Our hand-launched aircraft has two 3 mm plywood side plates that also form its keels. Please design the spacer that holds them 44 mm apart, inner face to inner face, just ahead of the wing joiner.

With y aft from the nose and z up from the keels' soles, the space is this: motor leads reach back to y = 188, and the joiner's sleeve begins at y = 193.8. The belly's inner skin is at z = 22.6, and a shelf for the hatch magnets has its underside at z = 38.5. The thrower's grip on the keels can squeeze the spacer with 60 N. Every gram counts, as the aircraft is over its weight target. Quantity: 20 a year.

This is a strut, and a light one is wanted. Routed 3 mm plywood suits the side plates' glue joints and fits the slot, from y = 190 to 193.

It stands from z = 23.5 to 38.3, just clear of belly and shelf. A round-ended window of 32 × 6.8 mm takes out about a third of the face. The rims left above and below are 4 mm high, so beside the window the squeeze is carried by 2 × 4 × 3 = 24 mm² at 2.5 MPa, which is little for plywood. The tightest place is at the side plates, where the reliefs leave 1.7 mm of shoulder above and below the tab: 2 × 1.7 × 3 = 10.2 mm² bears at 5.9 MPa. Birch takes about 7 MPa across the grain, so side plates of birch plywood hold, and the glued tab takes a share.

One 7 mm tab at mid-height on each side enters the side plate by 2.7 mm and sets the position while the glue dries. Small round reliefs beside the tabs let a 2 mm cutter leave square-seating shoulders.

The part in CadQuery (millimetres):

```python
"""Middle former. x runs along the span, y up from its lower edge (the aircraft's z = 23.5), z forward from its front face (the aircraft's y = 190)."""

import cadquery as cq

TAB_PLAY = 0.3
ROOT_X = 25
PLY = 3
BAY = ROOT_X - PLY  # half the width between the plates
CUTTER_D = 2
HATCH_REAR = 190
FORMERS = {"front": (23, 23, 41), "middle": (HATCH_REAR, 23.5, 38.3), "rear": (224, 25.5, 38)}  # y of the front face, bottom, top
SHORT_TAB, FORMER_RIM = 7, 4


def tabbed(height, tabs, tab, reach):
    """A plate as wide as the bay, from y = 0 up, with tabs at these heights on both edges."""
    plate = cq.Workplane("XY", origin=(0, height / 2)).rect(2 * BAY, height).extrude(-PLY)
    for y in tabs:
        level = cq.Workplane("XY", origin=(0, y))
        corners = level.rarray(2 * BAY - 0.2 * CUTTER_D, tab + 1.1 * CUTTER_D, 2, 2)
        plate = (
            plate.cut(corners.circle(0.55 * CUTTER_D).extrude(-PLY))
            .cut(corners.rect(0.2 * CUTTER_D, 1.1 * CUTTER_D).extrude(-PLY))
            .union(level.rect(2 * (BAY + reach - TAB_PLAY), tab).extrude(-PLY))
        )
    return plate


name = "middle"

_, low, high = FORMERS[name]
blank = tabbed(high - low, [(high - low) / 2], SHORT_TAB, PLY)
window = (
    cq.Workplane("XY", origin=(0, (high - low) / 2))
    .slot2D(2 * (BAY - 1.5 * FORMER_RIM), high - low - 2 * FORMER_RIM)
    .extrude(-PLY)
)

result = blank.cut(window)
```
